This plate is the deck of a small racing quadcopter and carries everything else. The datum is its upper face, midway between the four motors; the nose points to -y.

- Motors at (±71.5, ±54.5): foot 23 mm across, M2 threads in one pair 16 mm apart and one 12 mm apart. Seen from above, the 16 mm pair lies 45° anticlockwise from the motor's outward line, which runs at 20° to the x axis. A 4.5 mm clip and the shaft end stand 1.5 mm below the foot.
- M3 post screws at x = ±14; y = -66, -19 and 48.5.
- M2 board screws at x = ±7; y = -12 and 24.
- Camera plate tabs, 6 x 2 mm and 2.75 mm deep, at (±8.5, -44.5).
- A 2 mm stiffener is cemented underneath and ends 14 mm before each motor axis.
- Thrust: 3.5 N upward at each motor. Up to 80 °C there.
- Print bed 200 x 200 mm; 100 a year.

The plate must join four motors to a central body without much mass. I print it flat and solid in ABS, which stands 80 °C and takes bending along its strands. It measures 166 x 136 mm, so it fits the bed in one piece.

The arms are 23 mm wide, the same as the motor feet, with round ends, and they follow the motors' 20° lines. The thickness is 3 mm. Where the stiffener stops, the plate alone sees 3.5 x 14 / 34.5 = 1.4 MPa. At the body, 57 mm from the axis, the two layers together see 2.1 MPa.

The body is 36 mm wide, which leaves 2.3 mm of plastic round the front post holes. A 7 mm hole under each motor clears its clip. Screw holes are 2.4 and 3.4 mm. The tab slots have 0.25 mm of play on every side, since printed slots come out tight. A 0.3 mm chamfer on the bed side takes off the squashed first layer.

CAD program (CadQuery, mm):

```python
"""Base plate. z = 0 is its underside, on the print bed; the brief's datum, the upper face, is at z = 3."""

import math
import cadquery as cq

SIDES = (-1, 1)
MOTOR_X, MOTOR_Y = 71.5, 54.5
ARM_W, ARM_SWEEP, ARM_L = 23, 20, 66
BODY_W, NOSE_Y, TAIL_Y, BODY_R = 36, -70, 53, 4
BASE_T = 3
BED_CHAMFER = 0.3
POST_X = 14
POST_YS = (-66, -19, 48.5)
POSTS = [(side * POST_X, y) for y in POST_YS for side in SIDES]
M2_CLEAR = 2.4
M3_CLEAR = 3.4
RELIEF_D = 7  # room for the shaft's clip under each motor
PLATE_Y = -44.5
PLATE_T = 2
PEG_X = 8.5
TAB_W = 6
TAB_PLAY = 0.25
FOOT_HOLES = [(span / 2 * math.cos(math.radians(a)), span / 2 * math.sin(math.radians(a))) for span, a in ((16, 45), (12, 135), (16, 225), (12, 315))]  # M2, standard 12 and 16 mm pairs
STACK_Y = 6
STACK_PITCH = (14, 36)
FLIGHT_HOLES = [(sx * STACK_PITCH[0] / 2, sy * STACK_PITCH[1] / 2) for sy in SIDES for sx in SIDES]
STACK = [(x, STACK_Y + y) for x, y in FLIGHT_HOLES]


def arm(side, end):
    """A motor's axis at the underside, with x pointing outward along its arm."""
    angle = 90 - side * 90 + side * end * ARM_SWEEP
    return cq.Plane(
        origin=(side * MOTOR_X, end * MOTOR_Y, 0),
        xDir=(math.cos(math.radians(angle)), math.sin(math.radians(angle)), 0),
        normal=(0, 0, 1),
    )


ARMS = [arm(side, end) for side in SIDES for end in SIDES]

plate = (
    cq.Workplane("XY")
    .center(0, (NOSE_Y + TAIL_Y) / 2)
    .rect(BODY_W, TAIL_Y - NOSE_Y)
    .extrude(BASE_T)
    .edges("|Z")
    .fillet(BODY_R)
)
for motor in ARMS:
    # the slot's inner end lies within the body
    plate = plate.union(
        cq.Workplane(motor)
        .pushPoints([(-ARM_L / 2, 0)])
        .slot2D(ARM_L + ARM_W, ARM_W)
        .extrude(BASE_T)
    )
plate = plate.faces("<Z").edges().chamfer(BED_CHAMFER)

for motor in ARMS:
    plate = plate.cut(
        cq.Workplane(motor)
        .circle(RELIEF_D / 2)
        .pushPoints(FOOT_HOLES)
        .circle(M2_CLEAR / 2)
        .extrude(BASE_T)
    )
plate = plate.cut(
    cq.Workplane("XY")
    .pushPoints(POSTS)
    .circle(M3_CLEAR / 2)
    .pushPoints(STACK)
    .circle(M2_CLEAR / 2)
    .pushPoints([(side * PEG_X, PLATE_Y) for side in SIDES])
    .rect(TAB_W + 2 * TAB_PLAY, PLATE_T + 2 * TAB_PLAY)  # for the camera plate's tabs
    .extrude(BASE_T)
)

result = plate
```
